We need the stator iron of an 8-pole servo motor as thin sheets, stacked 84 mm high. At 3000 rpm the flux alternates at 200 Hz.

The stack is 107 across and is shrunk into a housing. The rotor inside it measures 68.6. There are twelve teeth, the first at 0°, each with a coil of 35 turns of 1.0 mm wire, wound in place by a needle 2 mm wide. A tooth carries 1.3 mWb at its peak, and the yoke between two teeth 0.75 mWb.

A 4 mm pin in the housing clocks the stack; it stands at 90°, with its tip at radius 52.3. The plastic end pieces have 2.5 mm pegs at radius 50.5, at 0, 150 and 210°, and their moulded radius scatters by a few tenths. Ten thousand motors a year need 1.68 million sheets.

At 200 Hz solid iron would overheat from eddy currents, so the sheets are M400-50A, 0.5 thick and insulated. At 1.68 million a year they are punched on a progressive die.

The teeth are 9.5 wide with parallel sides: 1.3 mWb / (9.5 x 84 x 0.97) gives 1.7 T. The yoke is 6.5 deep at the middle of a slot, which gives 0.75 / (6.5 x 84 x 0.97) = 1.4 T, so the teeth saturate first. That leaves about 134 mm² for each slot. Two coil sides hold 55 mm² of copper, and the rest goes to insulation and the needle's lane. The slot's mouth is 3.2, which passes the needle.

The bore of 70 leaves 0.7 to the rotor. The notch for the pin, 4.5 x 1.5, lies behind a tooth. The peg holes are radial slots, 3.4 x 2.6, so they centre an end piece however far it has shrunk.

The model, in CadQuery:

```python
"""Stator lamination. Electrical steel, insulated on both faces; the laminations are stacked to height."""

from math import cos, radians, sin
import cadquery as cq

SLOTS = 12
STATOR = 107
STATOR_BORE = 70
SHEET = 0.5
LOCK_NOTCH = (4.5, 1.5)
TOOTH, SLOT_MOUTH, SLOT_TOP, SLOT_FLOOR, SLOT_R = 9.5, 3.2, 36.2, 47, 0.8
HALF_PITCH = 180 / SLOTS
PEG_ANGLES = (0, 150, 210)
PEG_R = 50.5
PEG_SLOT = (3.4, 2.6)  # the pegs stand in radial slots, which centre a former however far it has shrunk


def slot_half_width(u):
    """Half a slot's width at u from the axis, between parallel-sided teeth."""
    return (u * sin(radians(HALF_PITCH)) - TOOTH / 2) / cos(radians(HALF_PITCH))


def winding_slot():
    """One slot along +x, rounded at its four outer corners."""
    half = [(STATOR_BORE / 2 - 1.5, SLOT_MOUTH / 2), (SLOT_TOP, SLOT_MOUTH / 2), (SLOT_TOP, slot_half_width(SLOT_TOP)), (SLOT_FLOOR, slot_half_width(SLOT_FLOOR))]
    return (
        cq.Workplane("XY")
        .polyline([(x, -y) for x, y in half] + half[::-1])
        .close()
        .extrude(SHEET)
        .edges("|Z")
        .filter(lambda e: abs(e.Center().y) > SLOT_MOUTH / 2 + 0.1)
        .fillet(SLOT_R)
    )


def lock_notch():
    """It opens in the rim on +y, behind a tooth."""
    return (
        cq.Workplane("XY")
        .box(LOCK_NOTCH[0], LOCK_NOTCH[1] + 0.5, SHEET, centered=(True, False, False))
        .edges("|Z")
        .fillet(0.3)
        .translate((0, STATOR / 2 - LOCK_NOTCH[1], 0))
    )


lamination = cq.Workplane("XY").circle(STATOR / 2).circle(STATOR_BORE / 2).extrude(SHEET)

slot = winding_slot()
for i in range(SLOTS):
    lamination = lamination.cut(slot.rotate((0, 0, 0), (0, 0, 1), HALF_PITCH + i * 360 / SLOTS))

for angle in PEG_ANGLES:
    peg_slot = cq.Workplane("XY").center(PEG_R, 0).slot2D(*PEG_SLOT).extrude(SHEET)
    lamination = lamination.cut(peg_slot.rotate((0, 0, 0), (0, 0, 1), angle))

lamination = lamination.cut(lock_notch())

result = lamination
```
